Twenty arc magnets, north and south in turn, are glued into a steel drum bored 71.25 mm, and this part places them while the glue sets. Measured from the drum's inside floor, the magnets must start at 4.6 mm; each is 16 degrees wide on an 18 degree pitch, 2.3 mm thick and 20 mm long, with its back at 35.6 mm radius. Neighbouring magnets attract each other, the floor's corner has a 0.5 mm radius, a standing insulator reaches out to 32.7 mm radius beside it, and the part stays in the drum for life; 20,000 are needed a year.

Without a stop, neighbouring magnets pull together and close the 2 degree gaps. A loose fixture would have to come out through fresh glue, so I leave a cheap moulded ring inside. PA6-GF30 is stiff and non-magnetic.

The ring is 4.6 mm high and sets the magnets' height. It is 70.9 mm outside and 1.8 mm thick, so its inner face at 33.65 mm radius stays behind the magnets' faces and clears the insulator by almost 1 mm. Its lower outer edge is rounded to 1.1 mm, more than the drum's corner.

Twenty fingers stand 3 mm up between the magnets. They are 0.95 mm wide in gaps of about 1.2 mm, which leaves room for glue and for the magnets' tolerance. The fingers space the magnets' feet, and the ring's flat top sets them square. They taper by 1 degree and the ring by 0.5 degree, to leave the mould.

The part in CadQuery (millimetres):

```python
"""Magnet spacer."""

import math
import cadquery as cq

CUP_T = 2  # sheet thickness
SHEETS, SHEET_T = 52, 0.35
STACK = SHEETS * SHEET_T
CORE_Z = 7.5
POLES = 20
MAGNET_L = 20
MAGNET_Z = CORE_Z + (STACK - MAGNET_L) / 2
SPACER_D, SPACER_T, SPACER_DRAFT = 70.9, 1.8, 0.5
FINGER_W, FINGER_T, FINGER_L = 0.95, 1.4, 3


def lean(height, degrees):
    return height * math.tan(math.radians(degrees))


outer, high = SPACER_D, MAGNET_Z - CUP_T
inner, taper = outer - 2 * SPACER_T, 2 * lean(high, SPACER_DRAFT)

corners = [(inner + taper, 0), (outer - taper, 0), (outer, high), (inner, high)]
points = [(d / 2, z) for d, z in corners]
section = (
    cq.Sketch()
    .polygon(points + points[:1])
    .vertices(">(1,-1,0)")  # the outer bottom corner
    .fillet(1.1)
    .reset()
)
ring = cq.Workplane("XZ").placeSketch(section).revolve(360, (0, 0, 0), (0, 1, 0))

fingers = (
    cq.Workplane("XY")
    .workplane(offset=high)
    .polarArray((outer - SPACER_T) / 2, 180 / POLES, 360, POLES)
    .rect(FINGER_T, FINGER_W)
    .extrude(FINGER_L, taper=1)
)

result = ring.union(fingers)
```
